A gear pump hangs inside an oil tank while its motor stands on the lid, and this part joins the two and keeps their shafts in line. From the lid's underside on the motor's axis, the lid is 3 mm thick with a 79 mm hole, and the motor on top has a 73 mm spigot, 2 mm long, and four M5 screws through the lid on a 94 mm circle at 45°; 37 mm below, the pump's column has a 56 mm head, a 24 mm spigot 3 mm high and three M5 screws from below on a 45 mm circle at 60°, 180° and 300°, and a 14 mm coupling turns on the axis. The motor gives 0.32 N m, two M3 screws through the lid at ±(37, 25.5) mm must hold the pump, 2 kg at most, while the motor is off, and 3,000 a year are needed for use partly submerged in mineral oil at 5 to 40 °C.

Alignment matters more than strength here: 0.32 N m puts only 0.32 / (3 x 0.0225) = 4.7 N on each of the lower screws. So the 73 mm register for the motor and the 24 mm one for the column are bored in one set-up.

The part is pressure die-cast in A380 as a hollow cone with a wall of about 3 mm, from an 82 mm square flange down to a 56 mm foot. The hollow leaves room for shaft and coupling.

A 78 mm ring rises 2.6 mm into the lid's hole. The motor's spigot enters it by 1.6 mm, yet the motor's flange lands on the 3 mm lid and clamps it, not the ring.

Flange and floor are 4 mm thick, too thin for M5 threads, so bosses bring each thread to 10 mm. Two pads under the flange give the M3 screws 8 mm.

CAD program (build123d, mm):

```python
"""Bell housing. z = 0 is the foot's face, on the column's head; z points up, and the lid's underside is at z = 37."""

from math import cos, radians, sin, tan
from build123d import *

CUT = Mode.SUBTRACT
DRAFT = 0.5
LID_T = 3
MOTOR_W = 80
MOTOR_SPIGOT = 73
MOTOR_PCD = 94
BELL_H, BELL_RING, BELL_FLOOR, BELL_BOSS, BELL_STOCK = 37, 78, 4, 10, 0.5
BELL_HOLES = [(37, 25.5), (-37, -25.5)]
COLUMN_D = 24
HEAD_D = 56
HEAD_PCD = 45
HEAD_ANGLE = 60


def lean(height, angle=DRAFT):
    return abs(height) * tan(radians(angle))


def circle_of(pcd, count=4, start=45):
    return [(pcd / 2 * cos(radians(start + k * 360 / count)), pcd / 2 * sin(radians(start + k * 360 / count))) for k in range(count)]


MOTOR_HOLES, HEAD_HOLES = circle_of(MOTOR_PCD), circle_of(HEAD_PCD, 3, HEAD_ANGLE)


def turned(*profile, mode=Mode.ADD):
    with BuildPart() as feature:
        with BuildSketch(Plane.XZ):
            Polygon(*profile, align=None)
        revolve(axis=Axis.Z)
    add(feature.part, mode=mode)


def block(w, d, r, z0, z1, taper=0, mode=Mode.ADD):
    with BuildPart() as feature:
        with BuildSketch():
            RectangleRounded(w, d, r) if r else Rectangle(w, d)
        extrude(amount=abs(z1 - z0))
        if taper:
            draft(feature.faces().sort_by(Axis.Z)[1:-1], Plane.XY, taper)
    add(Pos(0, 0, z0) * Rot(180 * (z1 < z0), 0, 0) * feature.part, mode=mode)


def boss(d, z0, z1, taper=0, mode=Mode.ADD):
    turned((0, z0), (d / 2, z0), (d / 2 - lean(z1 - z0, taper), z1), (0, z1), mode=mode)


def bore(d, z0, z1, taper=0):
    boss(d, z0, z1, taper, CUT)


def bell_casting():
    with BuildPart() as bell:
        flange = BELL_H - BELL_FLOOR
        turned((0, -BELL_STOCK), (HEAD_D / 2, -BELL_STOCK), (BELL_RING / 2 - 1, flange), (0, flange))
        block(MOTOR_W + 2, MOTOR_W + 2, 8, BELL_H, flange, 2)
        boss(BELL_RING, BELL_H, BELL_H + LID_T - 0.4, 2)
        with PolarLocations(0, 2), Locations(BELL_HOLES[0]), Locations((-0.5, 3)):
            block(8, 14, 3, flange, BELL_H - BELL_BOSS + 2, 3)
        with Locations(*MOTOR_HOLES):
            boss(11, flange, BELL_H - BELL_BOSS, 3)
            bore(3.7, BELL_H - BELL_BOSS, BELL_H, 2)
        turned((0, BELL_FLOOR), (HEAD_D / 2 - 2, BELL_FLOOR), (MOTOR_SPIGOT / 2 - 0.45, BELL_H), (MOTOR_SPIGOT / 2 - 0.3, BELL_H + LID_T), (0, BELL_H + LID_T), mode=CUT)
        with Locations(*HEAD_HOLES):
            boss(11, BELL_FLOOR, BELL_BOSS, 3)
            bore(3.7, BELL_BOSS, 2, 2)
        bore(COLUMN_D - 0.5, BELL_FLOOR, -BELL_STOCK, 3)
    return bell.part


with BuildPart() as bell:
    add(bell_casting())
    split(bisect_by=Plane.XY)
    bore(MOTOR_SPIGOT, BELL_H, BELL_H + LID_T)
    bore(COLUMN_D, 0, BELL_FLOOR)
    with Locations(*MOTOR_HOLES, *HEAD_HOLES):
        Hole(5 / 2)
    with Locations(*BELL_HOLES):
        Hole(3 / 2)

result = bell.part
```
